Behind a row of circuit breakers, 17 wires of 2.5 mm² run sideways through a closed distribution box. They form a loom up to 15 mm thick that weighs under 0.5 kg. This part holds the loom up and lets it be tied at any point across the box. Measure from the box's front and its mid-height. The side walls are 431.6 mm apart inside, and each has one 3.2 mm hole, 105 mm back and 53 mm below mid-height, for a 2.9 mm screw from outside. The loom's underside belongs 65 mm below mid-height. The box's bottom cover begins at 83.8 mm below, but along the side walls its flanges reach up to 69 mm below. Other gear leaves the depth from 83 to 155 mm free. It is dry in there, at most 35 °C. Quantity: 60 a year.

A loom that crosses the whole box needs a narrow bridge from wall to wall, round which cable ties can pass. I cut a 20 mm strip of 2 mm DC01 steel by laser, fold up both ends by 22 mm and zinc plate it.

The web's upper face lies 12 mm below the wall holes, where the loom's underside should be. Each end has a 2.3 mm pilot hole, in which the 2.9 mm screw cuts its own thread. Under the web, 16.8 mm stays free for the ties.

If the full 5 N hung in the middle, the strip would see 5 × 432 / 4 / (20 × 2² / 6) = 40 MPa. It would sag 5 × 432³ / (48 × 206,000 × 13.3) = 3 mm. In 1.2 mm sheet the sag would be 14 mm, and the ties would all but touch the cover.

CAD program (OpenSCAD, mm):

```openscad
// Lacing bar. Carries the branch wires behind the breakers.
// Drawn upside down: in the box the flanges point up, and z = 0 is the web's underside, 67 mm below mid-height.
// y = 0 lies 105 mm behind the box's front.

$fn = 96;

PILOT = 2.3;  // for 2.9 tapping screws
THIN_T = 1.2;
THICK_T = 2;
PDU_BOX = [434, 170, 280];
BRIDGE_FLANGE = 22;
BRIDGE_SCREWS = [18, 14];
LACING_BAR_W = 20;
eps = 0.01;


// Rectangle with its top on y = 0 and its two top corners rounded.
module arch(w, depth, r) {
    hull() {
        for (x = [-1, 1])
            translate([x * (w / 2 - r), -r])
                circle(r);
        translate([-w / 2, -depth])
            square([w, depth - r]);
    }
}


// Section of a channel with its back on y = 0 and its flanges toward -y; each bend has an inside radius of t.
module channel(w, depth, t) {
    difference() {
        arch(w, depth, 2 * t);
        translate([0, -t])
            arch(w - 2 * t, depth - t + eps, t);
    }
}


difference() {
    rotate([90, 0, 0])
        linear_extrude(LACING_BAR_W, center = true)
            channel(PDU_BOX[0] - 2 * THIN_T, BRIDGE_FLANGE, THICK_T);
    translate([0, 0, -BRIDGE_SCREWS[1]])
        rotate([90, 0, 90])
            cylinder(d = PILOT, h = PDU_BOX[0], center = true);
}
```
